A yoke carries a 4 kg camera over a tilting gearbox. One of its arms is fixed to the shaft and takes the drive torque. Yours is the free one: it must slide along the shaft while the bearings are preloaded, then be locked there for good. It carries half the payload, 20 N, and steadies the plate.

Measure from the tilt axis, and outward from the gearbox's middle. The shaft is 6 mm and ends at 32.3 mm. A screw in its end, with an 8 mm washer, pushes the arm inward until the washer meets the shaft's end. The arm's inner face then lies at 22.7 mm, against a thin sealing washer 18 mm across. The payload plate rests 33.5 mm above the axis and has M3 screws at ±7 mm fore and aft, 27.5 mm out. The lock must be reachable from the front. Indoors; 600 a year.

Sliding first and locking later suits a split clamp. The 6 mm H7 bore slides on the shaft, and a 1.2 mm slit runs from it down through the lower end. An M3 x 22 screw, 7.4 mm below the axis, draws the two halves together. It enters from the front through a clearance hole and threads into the rear half, so no nut is needed. Its head sits in a counterbore 2.8 mm deep.

The thickness follows from the preload. At 9.6 mm the outer face is flush with the shaft's end when the inner face stands at 22.7 mm, so the washer presses the arm home and then stops on the shaft.

I mill the arm from 6061-T6 flat bar, 25.4 mm wide, drill it, ream the bore to H7, slit it, and anodise it black with the bore plugged, because the film would use up the sliding fit. The top has two M3 threads, 8 mm deep, for the plate. The thin washer bridges the slit, so the seal behind it has an unbroken face to run on.

The model, in FreeCAD:

```python
"""Clamp arm.

The origin lies on the tilt axis, in the middle of the arm's thickness: 27.5 mm out from the gearbox's middle. x runs to the rear, y up and z outward.
"""

import math
import FreeCAD as App
import Part
from FreeCAD import Vector

BREAK = 0.3  # broken edges and lead-ins
PITCH = {2: 0.4, 2.5: 0.45, 3: 0.5, 4: 0.7, 5: 0.8, 6.35: 1.27}  # the small screws are metric, and all are set with medium threadlocker
CORE = {2: 1.6, 2.5: 2.05, 3: 2.5, 4: 3.3, 5: 4.2, 6.35: 5.1}  # tap drills
CLEAR = {2: 2.2, 2.5: 2.9, 3: 3.4, 4: 4.5, 5: 5.5, 6.35: 6.6}  # clearance drills
SHAFT_D = 6
ARM_WIDTH, ARM, ARM_BELOW, ARM_ABOVE = 25.4, 9.6, 11.7, 33.5
ARM_SCREW_X, ARM_THREAD = 7, 8
SLIT, CLAMP_Z, CLAMP_HEAD_D, CLAMP_HEAD_DEPTH = 1.2, -7.4, 6, 2.8
FRONT = Vector(-1, 0, 0)
BACK = Vector(1, 0, 0)
LEFT = Vector(0, 1, 0)


def bore(part, at, out, d, depth):
    return part.cut(Part.makeCylinder(d / 2, depth, Vector(*at), -out))


def drilled_depth(d, thread):
    """The tap drill runs a pitch and a half past the thread."""
    return thread + math.ceil(15.1 * PITCH[d]) / 10


def tapped(part, at, out, d, thread):
    part = bore(part, at, out, d, thread)
    return bore(part, at, out, CORE[d], drilled_depth(d, thread))


def rims(part):
    """The outer edges of a piece's top and bottom faces."""
    box = part.BoundBox
    middle, half = (box.ZMin + box.ZMax) / 2, box.ZLength / 2
    return [e for e in part.Edges if abs(abs(e.CenterOfMass.z - middle) - half) < 1e-4]


def arm_blank(d):
    """The arm lies in the xy plane, y up, with the shaft's bore along z."""
    arm = Part.makeBox(ARM_WIDTH, ARM_BELOW + ARM_ABOVE, ARM, Vector(-ARM_WIDTH / 2, -ARM_BELOW, -ARM / 2))
    arm = arm.makeChamfer(BREAK, rims(arm))
    arm = arm.cut(Part.makeCylinder(d / 2, 2 * ARM, Vector(0, 0, -ARM)))  # H7
    arm = arm.makeChamfer(BREAK, [e for e in arm.Edges if isinstance(e.Curve, Part.Circle)])
    for side in (-1, 1):
        arm = tapped(arm, (side * ARM_SCREW_X, ARM_ABOVE, 0), LEFT, 3, ARM_THREAD)
    return arm


arm = arm_blank(SHAFT_D)
arm = arm.cut(Part.makeBox(SLIT, ARM_BELOW, ARM, Vector(-SLIT / 2, -ARM_BELOW, -ARM / 2)))
arm = bore(arm, (-ARM_WIDTH / 2, CLAMP_Z, 0), FRONT, CLAMP_HEAD_D, CLAMP_HEAD_DEPTH)
arm = bore(arm, (-ARM_WIDTH / 2, CLAMP_Z, 0), FRONT, CLEAR[3], ARM_WIDTH / 2)
arm = bore(arm, (ARM_WIDTH / 2, CLAMP_Z, 0), BACK, 3, ARM_WIDTH / 2)

result = arm
Part.show(result)
```
